Blade for a two-blade drone rotor that turns clockwise seen from above. Datum: the blade's pivot axis, x toward the tip, z = 0 at mid-height of the pivot joint, in mm.

- The pivot is a 4 mm post, 8.5 from the rotor axis, with a 0.3 fillet at its foot. The gap for the blade is 2.8 high. The blade swings freely and folds back by more than 90° either way under a clamp bar 7.4 wide.
- Lift per blade: 0.6 N at 6,600 rpm in hover, 1.3 N at 9,600 rpm.
- The next rotor's axis is 204 away and carries equal blades.
- The motor's top face is 7.1 below the datum, the rim of the fixed cap round it, 16.4 across, 6.5 below, and the top of the hub's disc, 14.2 across, 4.1 below; no part of the blade may reach them, straight or folded.
- Hover power decides flight time, so drag counts.
- It meets grass and twigs, and owners replace it: 240,000 a year.

Neighbouring rotors 204 mm apart allow a radius below 102 mm. I take 93 mm, so the tip is 84.5 mm from the pivot and 18 mm remains between discs.

The chord is widest, 22 mm, about a quarter of the way out and tapers to the tip. Pitch falls from about 17° there to 6° near the tip, because the tip moves faster. The section has 4 % camber and a round nose. It thins to 0.85 mm, so that the mould fills, and is then bevelled to a 0.3 mm trailing edge.

PA6-GF30, injection moulded, gives this twisted shape its stiffness. The blade weighs about 2.2 g and pulls with some 93 N at full speed. The 8.4 mm eye has a 4.2 mm bore and is 2.6 mm thick, so that pull makes about 9 MPa beside the hole. Toward the eye the trailing edge thickens, and the neck joins as a full bar. Small chamfers in the bore clear the post's fillet.

CAD program (build123d, mm):

```python
"""Blade CW."""

import functools
import math
from build123d import *

ADD = Mode.ADD
CUT = Mode.SUBTRACT
SIDES = (1, -1)
DRAFT = 0.6
POST_D = 4
POST_ROOT = 0.3
EYE_D = 8.4
EYE_T = 2.6
BLADE = [(1.6, 3.6, -0.2, -3.6, -0.2, 2.2), (5.5, 4.3, -0.1, -4.2, -0.8, 2.4), (9, 5.6, 0.4, -8, -3.2, 2.2), (13, 6.5, 0.7, -12.3, -5.2, 1.9), (17, 7, 0.8, -14, -5.8, 1.8),
         (22, 7.3, 0.8, -13.9, -5.8, 1.7), (29, 7.4, 0.6, -12.7, -5.3, 1.6), (38, 7.3, 0.5, -11, -4.4, 1.5), (48, 6.8, 0.5, -9.2, -3.3, 1.4), (58, 6.1, 0.5, -7.6, -2.3, 1.3),
         (67, 5.3, 0.5, -6.3, -1.4, 1.2), (74, 4.5, 0.5, -5.3, -0.7, 1.1), (79, 3.6, 0.5, -4.5, -0.3, 1.1), (82, 2.5, 0.5, -3.8, -0.1, 1), (83.7, 1.2, 0.4, -3, 0, 1), (84.5, -0.3, 0.3, -2, 0.1, 1)]
SECTION, BLADE_WALL, BLADE_BEVEL, BLADE_EDGE = [(0, 0), (0.03, 0.46), (0.12, 0.82), (0.33, 1)], 0.85, 0.9, 0.3
BLADE_SHANK = 13  # inside this radius the trailing edge thickens, so that the neck meets the eye as a full bar
CAMBER = 0.04


def rounds(places, d, z0, z1, mode=ADD, draft=DRAFT, plane=Plane.XY):
    """Bosses or cored holes, d across at z0 and narrowing by the draft toward z1."""
    h = abs(z1 - z0)
    seats = [Plane(plane.from_local_coords((x, y, z0)), plane.x_dir, plane.z_dir * (z1 - z0)) for x, y in places]
    add([Solid.make_cone(d / 2, d / 2 - h * math.tan(math.radians(draft)), h, p) if draft else Solid.make_cylinder(d / 2, h, p) for p in seats], mode=mode)


def holes(places, d, z0, z1, plane=Plane.XY):
    rounds(places, d, z0, z1, CUT, 0, plane)


O = [(0, 0)]


def camber_line(nose, tail, shares):
    return [nose + (tail - nose) * k + Vector(0, 0, (nose.Y - tail.Y) * CAMBER * 4 * k * (1 - k)) for k in shares]


def aerofoil(u, lead, lead_z, trail, trail_z, t):
    """A cambered section with a round nose, thickest a third of the way back, and a thin trailing edge."""
    knee = max(1 - BLADE_BEVEL / (lead - trail), 0.7)
    wall, edge = (thin + (t - thin) * max(1 - u / BLADE_SHANK, 0) for thin in (BLADE_WALL, BLADE_EDGE))
    rows = [*((k, t * share) for k, share in SECTION), ((SECTION[-1][0] + knee) / 2, 0.7 * t + 0.3 * wall), (knee, wall), (1, edge)]
    line, along = camber_line(Vector(u, lead, lead_z), Vector(u, trail, trail_z), [k for k, _ in rows]), [math.sqrt(k / knee) for k, _ in rows[:-1]]
    back, face = ([p + Vector(0, 0, s * thick / 2) for p, (_, thick) in zip(line, rows)] for s in SIDES)
    skin = Edge.make_spline(back[-2:0:-1] + face[:-1], parameters=[1 - a for a in along[:0:-1]] + [1 + a for a in along])
    return Face(Wire([skin, *Wire.make_polygon([face[-2], face[-1], back[-1], back[-2]], close=False).edges()]))


@functools.cache
def blade_form():
    with BuildPart() as p:
        loft([aerofoil(*row) for row in BLADE])
    return p.part


@functools.cache
def make_blade_ccw():
    with BuildPart() as p:
        add(blade_form())
        rounds(O, EYE_D, -EYE_T / 2, EYE_T / 2, draft=0)
        holes(O, POST_D + 0.2, -EYE_T, EYE_T)
        for s in SIDES:  # clears the post's fillet
            rounds(O, POST_D + 0.2 + 2 * POST_ROOT, s * EYE_T / 2, s * (EYE_T / 2 - POST_ROOT), CUT, 45)
    return p.part


piece = make_blade_ccw()
plane = Plane.XZ

with BuildPart() as p:
    add(piece)
    mirror(about=plane, mode=Mode.REPLACE)

result = p.part
```
